- Carries twelve finger drives round a robot forearm, and joins the forearm's central bar to the columns above.
- Any one drive must come out sideways, with its lead still plugged in.
- Datum: forearm axis; 0° is the palm side.
- Drives: 37 mm out, at ±13.5, ±41, ±76, ±104, ±139 and ±166°. Each has a 12 mm body below, a 10 mm nose that is free of thread for 5.5 mm, and a 12 mm round nut above.
- Bar below: 24 mm hexagon with a 14.96 mm pilot, 1.5 mm long, and six M3 threads on a 20.5 mm circle, at 30° and every 60° from there.
- Columns above: three, with 8 mm feet threaded M3, 29 mm out at ±90 and 180°.
- Flat bundles of leads rise 21 mm from the axis at 0 and ±120°, each about 20 mm wide.
- The payload bends the forearm here with 11 N m. The whole must stay within a 100 mm circle.
- 40 a year.

A 12 mm body can't rise through a 10 mm hole, so closed holes would mean drawing a drive down by the whole 11 mm of its nose, and the forearm's roll housing lies 1.8 mm below its motor. I use twelve notches instead, 10.1 mm wide and open at the edge, so a loosened drive slides straight out. The nut and the body's shoulder clamp the plate between them, and the drive's own pull only squeezes it there.

The plate is 5.5 mm thick, the unthreaded length of the nose. At 87 mm diameter it reaches 6.5 mm beyond the drives' axes, so the 12 mm nut bears all round except across the mouth of its notch. Between the closest notches 7 mm of metal is left at the drives' circle.

It is 6061, turned from a slug, with notches and holes milled afterwards. A 15 mm bore centres it on the hexagon. The column screws are countersunk from below. Three ports, 22 × 7 mm, pass the leads inside the ring of drives.

The part in CadQuery (millimetres):

```python
"""Lower deck."""

import cadquery as cq

LEAD_IN = 0.3
LOWER_DECK = 5.5
LOWER_RING = 37
UPPER_RING = 29
LOWER_STATIONS = (-166, -139, -104, -76, -41, -13.5, 13.5, 41, 76, 104, 139, 166)  # degrees from the palm side toward the little finger
COLUMN_STATIONS = (-90, 90, 180)
HEX_PILOT = 15
HEX_SCREWS = 20.5
DECK_HOLE = 10.1
DRIVER_STATIONS = (0, -120, 120)


def station(angle, radius=0):
    """A place round the forearm, its x pointing outward; 0 degrees is the palm side."""
    return cq.Location((0, 0, 0), (0, 0, 1), angle - 90) * cq.Location((radius, 0, 0))


def stations(angles, radius):
    return cq.Workplane("XY").pushPoints([station(s, radius) for s in angles])


DECK_PORT = 19.5  # radius of the middle of the leads' ports

column_holes = stations(COLUMN_STATIONS, UPPER_RING).circle(3.4 / 2).extrude(LOWER_DECK)
hex_holes = cq.Workplane("XY").polarArray(HEX_SCREWS / 2, 0, 360, 6).circle(3.4 / 2).extrude(LOWER_DECK)
ports = stations(DRIVER_STATIONS, DECK_PORT).rect(7, 22).extrude(LOWER_DECK).edges("|Z").fillet(2.1)

# slots open to the rim, running from LOWER_RING out to 50
slots = (
    stations(LOWER_STATIONS, (LOWER_RING + 50) / 2)
    .slot2D(50 - LOWER_RING + DECK_HOLE, DECK_HOLE)
    .extrude(LOWER_DECK)
)

result = (
    cq.Workplane("XY")
    .circle(LOWER_RING + 13 / 2)
    .circle(HEX_PILOT / 2)
    .extrude(LOWER_DECK)
    .faces("<Z").edges(cq.selectors.RadiusNthSelector(0)).chamfer(LEAD_IN)
    .cut(column_holes)
    .faces("<Z").edges(cq.selectors.RadiusNthSelector(0)).chamfer(1.66)
    .cut(hex_holes)
    .cut(ports)
    .cut(slots)
)
```
